We need the rear side of the shallow tub that forms the bottom of an oil-filled transformer tank, 200 a year. It stands outdoors and must stay oil tight from -25 to 100 °C.

Heights are from the top of the tank floor, lengths from the tank's middle.

- The tub is 1230 long outside. Its two end plates butt against the inner face of this side.
- The side closes the height from the floor to 176.65.
- A finned wall of thin sheet laps the outer face from 158.65 to the top, over ±575. It pulls outward with 18 N/mm (0.04 MPa x 900/2).
- Beyond that lap, header caps meet the top 6.35 of the outer face.
- A stiffening bar lies along the inner face from 103.65 to 141.75.
- A drain nipple, bore 25 and outside 33.3, butts on the outer face at +250, height 51.65.
- Two earth bosses, 31.75 across, sit at ±560, same height.

Oil pressure is at most 0.45 bar.

This side has to hold oil and pass the fin wall's pull down to the stiffening bar. Everything round it is joined oil tight, so I use S235 plate, which welds easily. At 200 a year it is laser-cut and needs no tool.

The plate is 1230 x 176.65 x 6.35. The critical place is at the bar. At worst the wall pulls at the top of its lap, 35 above the bar's top edge, which gives 18 x 35 / (6.35²/6) = 94 MPa there. The bar holds the plate back but twists with it, so the bending runs on into the plate below. Reckoned from the bar's middle, 54 under the pull, that is at most 18 x 54 / (6.35²/6) = 145 MPa while the bar stays straight. Plate half as thick would see four times that, 580 MPa, and S235 yields at 235. But the bar does not stay straight. It is 31.75 deep and 38.1 high, and spans 1217 between the end plates. Taken about the floor, wall and oil load it with (18 x 177 + 0.045 x 177²/2) / 123 = 32 N/mm. Alone, with 120 of the plate as its flange (I = 274,000 mm⁴), it would bow 16 and see 500 MPa. The plate alone, held at the floor, would lean out only 4 to 5 there, so at mid-length it takes most of the load, and its foot sees up to 32 x 123 / (6.35²/6) = 586 MPa.

As drawn, then, this side yields at the floor and misses its need. The tub must get a flat bar, 100 x 12, welded on edge along the whole outer face, level with the inner bar's middle, once the wall's lap is welded. Both bars and the plate together (I = 4.4 million mm⁴) see 32 x 1217²/8 x 90 / 4.4 million = 121 MPa and bow 1, which bends the plate's foot by at most 1.5 x 210,000 x 6.35 x 1 / 123² = 132 MPa. Oil pressure between floor and bar adds little: 0.045 x 104² / (2 x 6.35²) = 6 MPa.

The only hole is the drain, 25 across like the nipple's bore, so the nipple's whole wall lands on plate. The bosses need no holes.

The two ends form the tub's outer corners, so their edges are broken by 0.5 to hold paint. The long edges disappear in seams and stay square.

CAD program (CadQuery, mm):

```python
"""Tub rear, lying on its outer face: x along the tank, y up, z inward.

The origin is the plate's middle, 88.325 above the top of the tank floor.
FLOOR_Z, FIN_Z and TUB_FITTING_Z count from the ground, 63.35 below that top.
"""

import cadquery as cq

EDGE = 0.5
TANK_L = 1230
SKID_H = 57
FLOOR_T = 6.35
FLOOR_Z = SKID_H + FLOOR_T
TUB_T = 6.35
FIN_Z = 240
TUB_H = FIN_Z - FLOOR_Z
DRAIN_X = 250
TUB_FITTING_Z = 115
DRAIN_BORE = 25

result = (
    cq.Workplane("XY")
    .box(TANK_L, TUB_H, TUB_T, centered=(True, True, False))
    .edges("|Y")
    .chamfer(EDGE)
    .faces(">Z")
    .workplane(origin=(0, 0, 0))
    .moveTo(DRAIN_X, TUB_FITTING_Z - (FIN_Z + FLOOR_Z) / 2)
    .hole(DRAIN_BORE)
)
```
